A servo motor's encoder needs a carrier for its fixed parts. Distances run back from its joint with the rear bracket; angles are anticlockwise as seen from it.

1. Bracket: nose 35.97 across and 2 long; two M3 × 8 screws, 29 either side of the axis, must hold the carrier when the cover is off.
2. Cover: joint at 9, register 77 H8 and 2.2 deep. Four M3 screws, on a 93 circle from 30° every 90°, pass through to the bracket.
3. O-ring 77 × 1.5 between carrier and bracket.
4. Circuit board: front face at 21.6, three M2.5 screws at a radius of 28.5, at 90°, 235° and 305°. Its height decides a 0.1 optical gap.
5. Light source: seat at 9, 21 below the axis, two M2.5 screws 17 apart.
6. A 48 mm glass disc turns between 19.1 and 20.1, and a 27 mm collar from 2.5 to 4.5.
7. Up to about 100 °C; 20,000 a year.

The three board posts have to stand 18 mm above a thin web, so a die casting in A380 is the natural form. Their tops are milled together and held within 0.02, because the 0.1 optical gap is measured from them.

Each post is 5.2 across at the top. It clears the turning disc by 1.8 and has a rib out to the rim to steady it. Two shorter posts carry the light source.

The web is 3.5 thick. Its bore of 36 H7 fits the bracket's nose and lets the collar turn inside. The two M3 screws bear on the web and reach 4.5 into the bracket.

A gland 2 wide and 1.15 deep in the front face squeezes the 1.5 O-ring by 23 %. Behind, a spigot of 76.97 centres the cover. Four ears take the long cover screws outside the seal, and a pocket thins each ear for casting.

The part in CadQuery (millimetres):

```python
"""Rear plate.

z runs forward along the axis from the motor's mounting face, and y is up. The joint with the rear bracket
lies at z = -103, and the brief's distances run from there toward -z.
"""

import math
import cadquery as cq

PLATE_JOINT = -103
COVER_JOINT = -112
STOCK = 0.5  # on each machined face
DRAFT, CORE_DRAFT = 1, 2
RIB_T = 2.4
LEAD = 0.4  # lead-in chamfers
SPIGOT_PLAY = 0.03
SPIGOT_L = 2
COVER_REGISTER_D = 77
COVER_CORD, COVER_GLAND = 1.5, (2, 1.15)
TAIL_R, EAR_TOP, EAR_IN, EAR_OUT, EAR_CORNER = 42, 44, 12, 27.3, 3.7
EAR_CIRCLE = 93
EAR_ANGLE = 30
PLATE_POCKET, PLATE_POCKET_R, PLATE_POCKET_ANGLE = (3.6, 7.5), 44, 23.5  # cores out each ear: diameter and depth, then its place
NOSE_D = 36
PLATE_SCREW_X = 29
WEB_Z, RIM_R = -106.5, 36.4
TRACK_R = 21
HOLDER_Z = -112
HOLDER_PITCH = 17
BOARD_Z = -124.6
POST_R, POST_ANGLES, POST_D, POST_TAP, POST_DRILL = 28.5, (90, 235, 305), 5.2, 5.5, 7.5
CLEARANCE = {2.5: 2.9, 3: 3.4, 4: 4.5}
TAP_DRILL = {2.5: 2.05, 3: 2.5, 4: 3.3, 5: 4.2}


def polar(r, angle):
    return r * math.cos(math.radians(angle)), r * math.sin(math.radians(angle))


def lean(length, angle):
    return length * math.tan(math.radians(angle))


EAR_HOLES = [polar(EAR_CIRCLE / 2, EAR_ANGLE + 90 * k) for k in range(4)]
PLATE_POCKETS = [polar(PLATE_POCKET_R, PLATE_POCKET_ANGLE + 90 * k) for k in range(4)]
PLATE_HOLES = [(-PLATE_SCREW_X, 0), (PLATE_SCREW_X, 0)]
POSTS = [polar(POST_R, a) for a in POST_ANGLES]
HOLDER_HOLES = [(-HOLDER_PITCH / 2, -TRACK_R), (HOLDER_PITCH / 2, -TRACK_R)]
PLATE_GLAND_R = COVER_REGISTER_D / 2 + COVER_CORD / 2


def outline(points):
    """A sketch through (x, y) points; a third number rounds that corner."""
    corners = [p[:2] for p in points]
    sketch = cq.Sketch().polygon([*corners, corners[0]])
    for x, y, radius in (p for p in points if len(p) == 3):
        sketch = sketch.reset().vertices(cq.selectors.NearestToPointSelector((x, y, 0))).fillet(radius)
    return sketch.reset()


def turned(points):
    """The outline of (radius, z) points, revolved about z."""
    return cq.Workplane("XZ").placeSketch(outline(points)).revolve(360, (0, 0, 0), (0, 1, 0))


def tapped_hole(size, tap, drill):
    """A blind tapped hole above z = 0: countersink, thread at its major diameter, core hole and drill point."""
    r, core = size / 2, TAP_DRILL[size] / 2
    return turned([(0, 0), (r + 0.2, 0), (r, 0.2), (r, tap), (core, tap), (core, drill), (0, drill + lean(core, 20))])


def eared_section(inset=0):
    """The round of the rear housings with its four ears, blended into it; inset gives the drafted end."""
    radius, top, outer, inner = TAIL_R - inset, EAR_TOP - inset, EAR_OUT - inset, EAR_IN + inset
    # angles at which the ear's leaning inner side and its upright outer side meet the round
    side = top * math.sin(math.radians(25)) - inner * math.cos(math.radians(25))
    first = 25 + math.degrees(math.acos(side / radius))
    last = 180 - math.degrees(math.acos(outer / radius))
    quarter = (
        cq.Workplane("XY")
        .moveTo(*polar(radius, first))
        .lineTo(-inner, top)
        .lineTo(-outer, top)
        .lineTo(*polar(radius, last))
        .threePointArc(polar(radius, (last + first + 90) / 2), polar(radius, first + 90))
        .wire()
        .val()
    )
    edges = [e.rotate(cq.Vector(0, 0, 0), cq.Vector(0, 0, 1), 90 * k) for k in range(4) for e in quarter.Edges()]
    face = cq.Face.makeFromWires(cq.Wire.assembleEdges(edges))
    for reach, corner in ((math.hypot(inner, top), 1.5), (math.hypot(outer, top), EAR_CORNER), (radius, 2)):
        face = face.fillet2D(corner, [v for v in face.Vertices() if abs(v.Center().Length - reach) < 1e-4])
    return face.outerWire()


def eared_flange(parting, end):
    sections = [eared_section(lean(abs(z - parting), DRAFT)).moved(cq.Location((0, 0, z))) for z in (parting, end)]
    return cq.Workplane(obj=cq.Solid.makeLoft(sections, True))


def gusset(inner, outer, floor, top):
    """A drafted rib along x that hangs from the floor and is blended into it."""
    root = RIB_T / 2
    side = [(root + 1.2, floor + 0.5), (root + 1.2, floor), (root, floor, 0.8), (root - lean(floor - top, CORE_DRAFT), top, 0.5)]
    section = outline(side + [(-p[0], *p[1:]) for p in side[::-1]])
    return cq.Workplane("YZ", origin=(inner, 0, 0)).placeSketch(section).extrude(outer - inner)


def boss(diameter, height):
    """A drafted post that is blended into the floor at z = 0; a negative height hangs it."""
    root = diameter / 2 + lean(abs(height), 1.8)
    return turned([(0, -height / 20), (root + 1.2, -height / 20), (root + 1.2, 0), (root, 0, 0.8), (diameter / 2, height), (0, height)])


def cast_spigot(diameter, face, end):
    """A spigot as cast, with stock and draft, blended into its face."""
    r, into = diameter / 2 + STOCK, 0.2
    return turned([(0, face + into), (r + 1.3, face + into), (r + 1.3, face), (r + 0.1, face, 0.8), (r - 0.1, end), (0, end)])


def rear_plate_casting():
    front, back, end = PLATE_JOINT + STOCK, COVER_JOINT - STOCK, COVER_JOINT - SPIGOT_L - STOCK
    casting = eared_flange(front, back).union(cast_spigot(COVER_REGISTER_D, back, end))
    room = [(0, front), (NOSE_D / 2 - 0.6, front), (NOSE_D / 2 - 0.4, WEB_Z), (RIM_R, WEB_Z, 1.5), (RIM_R + 0.4, end), (0, end)]
    casting = casting.cut(turned(room))
    for x, y in POSTS:
        casting = casting.union(boss(POST_D, BOARD_Z - STOCK - WEB_Z).translate((x, y, WEB_Z)))
    for angle in POST_ANGLES:
        casting = casting.union(gusset(POST_R, RIM_R + 1, WEB_Z, COVER_JOINT).rotate((0, 0, 0), (0, 0, 1), angle))
    for x, y in HOLDER_HOLES:
        casting = casting.union(boss(5.4, HOLDER_Z - STOCK - WEB_Z).translate((x, y, WEB_Z)))
    diameter, depth = PLATE_POCKET
    for x, y in PLATE_POCKETS:
        pin = cq.Solid.makeCone(diameter / 2, diameter / 2 - lean(depth, 2.5), depth, cq.Vector(x, y, front), cq.Vector(0, 0, -1))
        casting = casting.cut(cq.Workplane(obj=pin))
    return casting


width, depth = COVER_GLAND
joint = cq.Workplane("XY", origin=(0, 0, PLATE_JOINT))

# joint face and post ends
plate = rear_plate_casting().intersect(
    cq.Workplane("XY", origin=(0, 0, BOARD_Z)).box(120, 120, PLATE_JOINT - BOARD_Z, centered=(True, True, False))
)

# bore with its chamfered mouth
r = NOSE_D / 2
plate = plate.cut(
    turned([
        (0, PLATE_JOINT + 1), (r + LEAD, PLATE_JOINT + 1), (r + LEAD, PLATE_JOINT),
        (r, PLATE_JOINT - LEAD), (r, WEB_Z - 1), (0, WEB_Z - 1),
    ])
)

# spigot and cover joint
r, end = (COVER_REGISTER_D - SPIGOT_PLAY) / 2, COVER_JOINT - SPIGOT_L
plate = plate.cut(
    turned([
        (RIM_R - 1, end - 1), (RIM_R - 1, end), (r - 0.3, end), (r, end + 0.3),
        (r, COVER_JOINT), (70, COVER_JOINT), (70, end - 1),
    ])
)

# gland
plate = plate.cut(joint.circle(PLATE_GLAND_R + width / 2).circle(PLATE_GLAND_R - width / 2).extrude(-depth))

# holder seats and holes
plate = plate.cut(cq.Workplane("XY", origin=(0, 0, HOLDER_Z)).pushPoints(HOLDER_HOLES).circle(4).extrude(-1))
plate = plate.cut(joint.pushPoints(HOLDER_HOLES).circle(2.5 / 2).extrude(-11))

for x, y in POSTS:
    plate = plate.cut(tapped_hole(2.5, POST_TAP, POST_DRILL).translate((x, y, BOARD_Z)))

plate = plate.cut(joint.pushPoints(EAR_HOLES + PLATE_HOLES).circle(CLEARANCE[3] / 2).extrude(-11))

result = plate
```
